The battery of a small rover lies on a soft foam frame on the floor and has to be held down on it through launch.

- The pack is 70 by 129 mm and 21 high, and weighs 0.4 kg. Its two short top edges are rounded to 6 mm.
- Four floor bosses with M2.5 threads stand on 96 by 95 mm, centred on the pack. From their tops, the squeezed pack reaches from 3 mm below to 18 mm above.
- A foil heater of 46 by 86 mm is stuck on top, 9 mm off the middle lengthwise, with a thermostat 4 mm high. Nothing may press on either. The pack's leads also leave from the top.
- Launch is 6.5 g in any direction.
- It must not conduct, as it touches the cells' wrapping.
- Needed: three a year.

At 6.5 g the pack pushes with 0.4 × 6.5 × 9.81 = 26 N, so light walls will do. The work is in holding it all round without touching the heater.

I use an open cage with a rim. The walls are 2 mm thick with 0.3 mm of play a side, and the roof is cut away to leave a rim 8 mm wide. The opening of about 55 by 114 mm clears the heater by over 4 mm on every side, and lets thermostat and leads out. The long sides do most of the holding, because the pack's short edges are rounded.

The rim's underside stands 18 mm above the bosses, so tightening the screws brings the pack down to its set height on the foam. Ears 3 mm thick carry the four screws.

PA12 insulates. Sintered from powder, the overhanging rim needs no supports, and no mould is made for three pieces.

The part in build123d (millimetres):

```python
"""Battery cradle. An insulating cage that holds the pack down on its pad by a rim, clear of the heater."""

from build123d import *

CLEAR = {2: 2.4, 2.5: 2.9, 3: 3.4, 4: 4.5}
TRAY_H = 13
TRAY_FLOOR = 1
BOSS_TOP = -2
BATTERY = (70, 129, 21)
BATTERY_PAD = 10
PAD_SQUEEZE = 3
PACK_FOOT = TRAY_FLOOR - TRAY_H + BATTERY_PAD - PAD_SQUEEZE
CRADLE_WALL, CRADLE_RIM, CRADLE_EARS, EAR_T = 2, 8, (96, 95), 3
STANDING = (Align.CENTER, Align.CENTER, Align.MIN)
HANGING = (Align.CENTER, Align.CENTER, Align.MAX)


def corners_of(w, h, x=0, y=0):
    return [(x + i * w / 2, y + j * h / 2) for i in (-1, 1) for j in (-1, 1)]


def hole(d, depth):
    Cylinder(d / 2, depth, align=HANGING, mode=Mode.SUBTRACT)


w, l, height = BATTERY[0] + 0.6, BATTERY[1] + 0.6, PACK_FOOT + BATTERY[2] - BOSS_TOP
with BuildPart() as cradle:
    with BuildSketch():
        with Locations((0, -CRADLE_EARS[1] / 2), (0, CRADLE_EARS[1] / 2)):
            SlotCenterToCenter(CRADLE_EARS[0], 12)
    extrude(amount=EAR_T)
    with BuildSketch():
        RectangleRounded(w + 2 * CRADLE_WALL, l + 2 * CRADLE_WALL, CRADLE_WALL)
    extrude(amount=height + CRADLE_WALL)
    Box(w, l, height, align=STANDING, mode=Mode.SUBTRACT)
    with BuildSketch(Plane.XY.offset(height)):
        RectangleRounded(w - 2 * CRADLE_RIM, l - 2 * CRADLE_RIM, 5)
    extrude(amount=CRADLE_WALL, mode=Mode.SUBTRACT)
    with Locations(*[(x, y, EAR_T) for x, y in corners_of(*CRADLE_EARS)]):
        hole(CLEAR[2.5] + 0.3, EAR_T)

result = cradle.part
```
